- Function: a cross rail in the floor of a stringer's soldering bay. It ties the two long floor rails together and carries the switchgear plates.
- The long rails are 60 mm high, with their inner faces 1,790 mm apart. The cross rail lies between them, flush above and below.
- A 2 mm floor sheet lies on top.
- Two switchgear plates stand on the sheet, one toward each long side. Each is held to this rail by one M8 screw from above, 618 mm from the rail's middle.
- Each plate weighs about 35 kg with its units and rests on two such rails, so this rail takes 172 N at each screw.
- The assembled frame later passes through an oven.
- Quantity: 200 a year.

Two plates have to be screwed down from above to a rail that is closed at both ends, so the tube's own wall must hold the thread. I use 60 x 60 mm S235 square tube with an 8 mm wall, sawn to 1,790 mm. An M8 thread gets 8/1.25 = 6.4 turns in it; a 4 mm wall would give only 3.2.

Bending doesn't decide the wall. Each screw place lies 895 - 618 = 277 mm from the end, so the stress is about 172 x 277/22700 = 2 N/mm².

The two M8 holes are drilled and tapped in the welded frame, 618 mm either side of the middle, so they are placed after the welds have drawn the frame. A 4 mm vent in the underside lets air out of the closed tube in the coating oven. There it points away from the floor sheet, which would cover it on top.

The model, in OpenSCAD:

```openscad
// Floor rail. It lies along z, with its middle at the origin; +y is its underside.

$fn = 96;

HALF_WIDTH = 975;
SKIN_DEPTH = 20;
TUBE = 60;
VENT_D = 4;
TAPPED_WALL = 8;  // of the posts and rails that screws go into
TAPPED_R = 12;
FRAME_Y = HALF_WIDTH - SKIN_DEPTH;
INNER_Y = FRAME_Y - TUBE;
eps = 0.01;

// A rectangle with round corners
module rounded_rectangle(width, height, radius) {
    offset(r = radius)
        square([width - 2 * radius, height - 2 * radius], center = true);
}

module box_tube(width, height, wall, length, radius) {
    linear_extrude(height = length, center = true)
        difference() {
            rounded_rectangle(width, height, radius);
            rounded_rectangle(width - 2 * wall, height - 2 * wall, radius - wall);
        }
}

// Welded shut at both ends, so it has a vent.
module rail_tube(length, wall, radius) {
    difference() {
        box_tube(TUBE, TUBE, wall, length, radius);
        translate([0, TUBE / 2 - wall - eps, 0])
            rotate([-90, 0, 0])
                cylinder(d = VENT_D, h = wall + 2 * eps);
    }
}

// Carries the backplates
rail_tube(2 * INNER_Y, TAPPED_WALL, TAPPED_R);
```
